- 440 a year, for the outside of a transfer cart's side girders.
- Each one props the deck's edge and stiffens the girder's web where a cross member meets it from inside. Some also lie over a butt joint in the web.
- Datum: the web's outer face, at the top of the lower flange.
- The deck's underside is 585 mm above the datum, and its edge stands 80 mm out.
- The lower flange stands 44 mm out.
- Web and cross members are 12 mm thick.
- Load: 5 kN on the deck's edge. Indoors, painted.

The deck reaches 80 mm out but the flange only 44, so the rib tapers: 80 at the top, to carry the deck right to its edge, and 40 at the foot, which stays 4 mm inside the flange's edge. It fills the full 585 mm, so it ties deck, web and flange together.

It is 12 mm S235 plate, as thick as the cross member behind the web. The load itself is small: 5 kN at 80 mm is 0.4 kN m, and at the web, where that moment is greatest, the plate's depth is the whole height of the rib.

A 48 mm hole sits 55 below the top edge, with 14 mm of plate left on either side. At 440 a year, a flat laser-cut piece with no bend and no hand is the cheapest form: the same rib fits both sides of the cart.

The part in FreeCAD (millimetres):

```python
"""Rib."""

import FreeCAD as App
import Part
from FreeCAD import Vector

WALL = 600
PLATE = 12  # webs, ribs, cross members
FLANGE_T = 15
WEB_H = WALL - FLANGE_T
RIB_TOP, RIB_FOOT, RIB_HOLE, RIB_HOLE_AT = 80, 40, 48, (38, 55)
height = WEB_H
foot = RIB_FOOT

z = -PLATE / 2
outline = Part.makePolygon([
    Vector(0, 0, z),
    Vector(foot, 0, z),
    Vector(RIB_TOP, height, z),
    Vector(0, height, z),
    Vector(0, 0, z),
])
rib = Part.Face(outline).extrude(Vector(0, 0, PLATE))
hole = Part.makeCylinder(RIB_HOLE / 2, PLATE + 2, Vector(RIB_HOLE_AT[0], height - RIB_HOLE_AT[1], z - 1))
rib = rib.cut(hole)

result = rib
Part.show(result)
```
